Three motors on an industrial robot arm each carry an encoder on their rear face, and it needs a cover against dust, splashes and knocks in a packing hall. The encoder stands on the motor's axis, 76 mm across at its foot, 74 at its top and 48 mm high. The rear face is an octagon 172 mm across flats, which the cover must not overhang; it has four M5 threads, 12 mm deep, equally spaced on a 126 mm circle, each opposite the middle of a flat. Fitters take the cover off to reach the encoder. We need 9,000 a year.

Nothing loads this cover except a knock, and 9,000 a year pays for a mould, so I choose PA6-GF30, injection-moulded in red with an even 2.5 mm wall.

An octagonal skirt, 160 mm across flats and 30 mm high, follows the motor and takes in the screws. Over the encoder rises a dome, 88 mm across where it leaves the skirt, 84 at the top and 58 high overall. It leaves 7.5 mm above the encoder and about 3 mm beside its upper edge.

The screws sit in wells that reach down to a 2.5 mm floor on the motor's face. An M5 x 12 then has 9.5 mm of thread, and its clamping force goes straight into metal instead of down a tall plastic column. The wells widen from 10 to 12 mm and the skirt has 1.5° of draft, so the part leaves a plain two-part mould.

A moulding this wide is never quite flat: set bare on the motor's face, its rim and the wells' floors could stand off by a few tenths of a millimetre and let in splashes and fine dust. So before the cover is screwed on, the rim and the floor round each screw hole get a 2 mm bead of neutral-cure silicone, which gives off no acid to harm the encoder. The screws are tightened while it is wet, so that it fills the gaps and the floors still bear on metal. To reach the encoder, fitters take out the screws, slit the bead round the rim with a thin blade and lever the cover off. They scrape both faces clean and lay a new bead each time.

The model, in build123d:

```python
"""Large cap."""

import math
from collections import namedtuple
from build123d import *

DRAFT = 1.5
CLEARANCE = {4: 4.5, 5: 5.5, 6: 6.6, 8: 9, 10: 11, 12: 13.5, 16: 17.5, 20: 22}
Motor = namedtuple("Motor", "side flange length pilot circle bolt shaft reach key draw cap cap_rim cap_dome cap_h")
MAIN_MOTOR = Motor(174, 18, 207, 114.3, 200, 12, 32, 60, 10, 10, 160, 30, 92, 58)
CAP_WALL = 2.5


def up(z):
    return Pos(0, 0, z)


def polar(r, angle):
    return r * math.cos(math.radians(angle)), r * math.sin(math.radians(angle))


def circle(count, d, start=0):
    return [polar(d / 2, start + 360 * k / count) for k in range(count)]


def spots(place, pattern):
    return [place * Pos(x, y) for x, y in pattern]


HERE = Location()


def outline(points):
    """A face through (x, y) corners; a third number rounds that corner."""
    face = Face(Wire.make_polygon([p[:2] for p in points]))
    for x, y, *radius in points:
        if radius and radius[0]:
            face = face.fillet_2d(radius[0], [face.vertices().sort_by_distance((x, y, 0))[0]])
    return face if face.normal_at().Z > 0 else -face


def octagon(across, r=0):
    return [(*p, r) for p in circle(8, across / math.cos(math.pi / 8), 22.5)]


def mound(points, z0, z1, edge=0):
    """An outline raised with draft, its top rim rounded."""
    solid = Solid.extrude_taper(up(z0) * outline(points), (0, 0, z1 - z0), DRAFT)
    return solid.fillet(edge, solid.edges().group_by(Axis.Z)[-1]) if edge else solid


def spun(points, place=HERE):
    """A solid of revolution through (diameter, z) corners."""
    return place * Solid.revolve(Plane.XZ * outline([(d / 2, *rest) for d, *rest in points]), 360, Axis.Z)


def cut(*solids):
    add(list(solids), mode=Mode.SUBTRACT)


def cap_screws(motor):
    return circle(4, (motor.cap + motor.cap_dome) / 2, 45)


def cap_form(motor, inset):
    """A cap's outside, or with its wall as inset the room inside it; the screws sit in wells."""
    with BuildPart() as form:
        add(mound(octagon(motor.cap - 2 * inset, 22 - inset), 0, motor.cap_rim - inset, 5 - inset))
        add(spun([(0, 5), (motor.cap_dome - 2 * inset, 5), (motor.cap_dome - 8 - 2 * inset, motor.cap_h - inset, 8 - inset), (0, motor.cap_h - inset)]))
        cut(*[spun([(0, CAP_WALL - inset), (10 + 2 * inset, CAP_WALL - inset), (12 + 2 * inset, motor.cap_rim), (0, motor.cap_rim)], p) for p in spots(HERE, cap_screws(motor))])
    return form.part


motor = MAIN_MOTOR

# The rim and the floor round each screw hole are sealed to the motor's face with silicone
with BuildPart() as cap:
    add(cap_form(motor, 0))
    cut(cap_form(motor, CAP_WALL))
    with Locations(cap_screws(motor)):
        Hole(CLEARANCE[5] / 2)

result = cap.part
```
